- Cross shaft of a belt-driven linear axis, turning at up to 1,000 rpm both ways. Positions are from the main belt's middle, left negative.
- Main pulley: bore 15 H7, from -15.5 to 15.5, key 5 x 5 x 25. An M4 set screw in it, a quarter turn from the key, presses on the shaft at 0 and keeps the pulley from sliding.
- Bearing 6202 (bore 15, inner ring 21.4 outside), from -36 to -25, fixes the shaft.
- Bearing 6000 (bore 10), from 22 to 30, floats in the housing. A cover lies at 36.
- Large pulley: bore 14 H7, from -69.5 to -36, same key. An end flange enters its bore to -67. An M5 screw through the flange, reaching -56.5, must draw the pulley against the 6202's inner ring.
- The shaft goes in from the left, through a 30 mm hole and the waiting main pulley.
- Loads: main belt 1,200 N at rest, 1,800 N at peak; torque 11.4 N m; short belt's driving pull about 300 N at -61.
- Make 500 a year.

Bending under the main belt sets the size. At peak it is 1,800 x 30.5 x 26 / 56.5 = 25 N m, at the middle of the main pulley. The keyseat leaves 12 mm of the 15 mm there, so the stress is 25,300 / 170 = about 150 MPa. C45 carries that.

The shaft is turned from both ends, its keyseats are milled, and its four seats are ground between centres so that they run true to each other. A wheel can't grind into a sharp corner, so the seats have an undercut at both faces of the collar and at the 10 mm step, 2 mm wide and 0.2 mm deep. Its corner radius is 0.2 mm too, and so stays below the seat. A 0.4 mm radius would stand up into the main pulley's bore, which has no chamfer, and hold the pulley 0.05 mm off the collar. The main belt bends the 14.6 mm left at the collar with at most 830 x 17 / 305 = 46 MPa, under a third of the stress at the keyseat, so the small radius is good enough.

A 20 mm collar separates the 6202 from the main pulley and locates both. It stays inside the ring's 21.4 mm, clear of the seal. From the collar the diameters only step down, so each part slides on from its own end.

The 15 mm bearing seat stops 0.5 mm inside the bearing's outer face, and the shaft ends 0.5 mm short of the flange's spigot. The end screw therefore clamps pulley against ring, not against the shaft.

At the right, 10 mm is enough: 970 N acts only 4 mm from the step, about 45 MPa on the 9.6 mm that the undercut leaves. A circlip holds that bearing.

The part in OpenSCAD (millimetres):

```openscad
// Drive shaft, drawn upright with its left end down: x, counted from the main belt's middle, runs along z here.

$fn = 96;
eps = 0.01;

MAIN_BELT_W = 25;
SHORT_BELT_W = 15;
SHORT_BELT_X = -61;
MAIN_FACE = MAIN_BELT_W + 2;
SHORT_FACE = SHORT_BELT_W + 2;
FLANGE_T = 1.5;
BEAD = 0.5;
LARGE_SPIGOT = 2.5;
MAIN_HUB = MAIN_FACE / 2 + FLANGE_T + BEAD;
KEY_W = 5;
KEY_L = 25;
KEY_IN_SHAFT = 3;
SMALL_BEARING = [10, 15.1, 26, 8];   // 6000: bore, inner ring, outside, width
LARGE_BEARING = [15, 21.4, 35, 11];  // 6202
TIGHT = 0.01;
SLIP = 0.01;
HOUSING_X = 36;
POCKET = [44, 47, 7.5];
FIXED_X = -HOUSING_X + LARGE_BEARING[3];  // inner faces of the bearings
FREE_X = POCKET[0] / 2;
MOTOR_D = 14;
SHAFT = [  // diameter, from x
    [MOTOR_D - SLIP, SHORT_BELT_X - SHORT_FACE / 2 + LARGE_SPIGOT + 0.5],
    [LARGE_BEARING[0] + TIGHT, 0.5 - HOUSING_X],
    [20, FIXED_X],
    [LARGE_BEARING[0] - SLIP, -MAIN_HUB],
    [SMALL_BEARING[0] + TIGHT, FREE_X],
    [0, FREE_X + SMALL_BEARING[3] + 3]
];
CHAMFER = 0.45;
UNDERCUT = [2, 0.2];  // width, depth; the corner radius equals the depth, to stay below the seat
CIRCLIP_W = 1.1;
KEY_XS = [-51.5, 0];
CENTRES = [6, 4];
CIRCLIP_GROOVE = [9.6, FREE_X + SMALL_BEARING[3]];  // DIN 471: diameter, from x
SHAFT_TAP = [5, 12];  // diameter, depth
PITCH = 0.8;

// Outline of an undercut in a seat of radius r, from z upward: lets the grinding wheel run out.
function undercut(r, z) =
    let (w = UNDERCUT[0], t = UNDERCUT[1])
    [for (end = [0, 1], a = [0 : 15 : 90])
        [r - t * sin(a + 90 * end), z + t - t * cos(a + 90 * end) + end * (w - 2 * t)]];

module turned() {
    r = [for (s = SHAFT) s[0] / 2];
    z = [for (s = SHAFT) s[1]];
    root = CIRCLIP_GROOVE[0] / 2;
    start = CIRCLIP_GROOVE[1];
    rotate_extrude()
        polygon([
            [0, z[0]],
            [r[0] - CHAMFER, z[0]], [r[0], z[0] + CHAMFER], [r[0], z[1]],
            [r[1] - CHAMFER, z[1]], [r[1], z[1] + CHAMFER], each undercut(r[1], z[2] - UNDERCUT[0]),
            [r[2], z[2]], [r[2], z[3]],
            each undercut(r[3], z[3]), [r[3], z[4] - CHAMFER], [r[3] - CHAMFER, z[4]],
            each undercut(r[4], z[4]), [r[4], start],
            [root, start], [root, start + CIRCLIP_W],
            [r[4], start + CIRCLIP_W], [r[4], z[5] - CHAMFER], [r[4] - CHAMFER, z[5]],
            [0, z[5]]
        ]);
}

// A blind thread's core goes three pitches deeper.
module tapped_hole(d, depth) {
    core = d - PITCH;
    deep = depth + 3 * PITCH;
    rotate_extrude()
        polygon([
            [0, -eps], [d / 2, -eps], [d / 2, depth],
            [core / 2, depth], [core / 2, deep], [0, deep + 0.3 * core]
        ]);
}

module centre(d) {
    translate([0, 0, -eps])
        cylinder(r1 = d / 2 + eps / sqrt(3), r2 = 0, h = d / 2 * sqrt(3) + eps);
}

module key() {
    linear_extrude(KEY_W)
        hull()
            for (side = [-1, 1])
                translate([side * (KEY_L - KEY_W) / 2, 0])
                    circle(d = KEY_W);
}

module keyseat(d, z) {
    translate([d / 2 - KEY_IN_SHAFT, 0, z])
        rotate([0, 90, 0])
            key();
}

difference() {
    turned();
    translate([0, 0, SHAFT[0][1]]) {
        tapped_hole(SHAFT_TAP[0], SHAFT_TAP[1]);
        centre(CENTRES[0]);  // centres for grinding
    }
    translate([0, 0, SHAFT[5][1]])
        rotate([180, 0, 0])
            centre(CENTRES[1]);
    keyseat(MOTOR_D, KEY_XS[0]);           // keyed shaft 14
    keyseat(LARGE_BEARING[0], KEY_XS[1]);  // keyed shaft 15
}
```
